- Closes the oil-filled tube of a circuit breaker's trip unit for life. It is also the magnet's pole: a steel plunger comes up to it from inside, and the armature is then pulled down onto it.
- Brass tube: 8.3 mm bore, 9 mm outside, with a small lead-in at the mouth.
- Heights are from the tube's rim. The plunger must stop 4.5 mm below it, and the armature lands 1.5 mm above it.
- The plunger's return spring, 3 mm outside diameter, ends 3.5 mm below the rim and must stay centred.
- Seal: a 6.5 × 1 mm FKM O-ring.
- The tube already holds its silicone oil when it is closed, so no heat may be used. It is closed under vacuum, with 0.63 ml of oil in 0.70 ml of free room, so that the oil can expand as it warms.
- The armature strikes the cap whenever its pole trips.
- 200,000 a year.

Soldering would heat the oil, so the cap is made to be sealed by a ring and held by the tube's own thin wall.

- **Body:** 8.2 mm in diameter and 4.5 mm long, to stop the plunger at the right depth. A 9 mm flange, 1.5 mm thick, sits on the rim and fixes the height at which the armature lands.
- **Holding groove:** 1.2 mm wide and 0.35 mm deep, centred 1.2 mm below the rim. The brass is rolled into it cold.
- **Seal groove:** 6.7 mm root and 1.3 mm wide, centred 3.1 mm below the rim. It leaves (8.3 − 6.7) / 2 = 0.8 mm for the 1 mm ring, a squeeze of 20%. It lies deeper than the holding groove, so the ring seals on bore that the rolling has not bent.
- **Spring seat:** 3.3 mm wide and 1 mm deep in the inner face.

Soft low-carbon steel carries the flux. It is headed from wire, the grooves are rolled, and the cap is tinned.

The model, in CadQuery:

```python
"""Pole cap, upside down: z = 0 is the flange's outer face, and z runs into the tube.
Its flange sits on the tube's rim, at z = CAP_T; the grooves' places are from there."""

import cadquery as cq

POT_D = 9
CAP_T, CAP_L, CAP_D = 1.5, 4.5, 8.2
SEAL_GROOVE = (6.7, 1.3, 3.1)
CRIMP_GROOVE = (7.5, 1.2, 1.2)
CAP_SEAT = (3.3, 1)

cap = (
    cq.Workplane("XY")
    .circle(POT_D / 2)
    .extrude(CAP_T)
    .faces(">Z")
    .workplane()
    .circle(CAP_D / 2)
    .extrude(CAP_L)
    .faces(">Z")
    .workplane()
    .hole(*CAP_SEAT)
)

for root, width, z in (SEAL_GROOVE, CRIMP_GROOVE):
    groove = (
        cq.Workplane("XY", origin=(0, 0, CAP_T + z - width / 2))
        .circle(POT_D / 2)
        .circle(root / 2)
        .extrude(width)
    )
    cap = cap.cut(groove)

result = cap
```
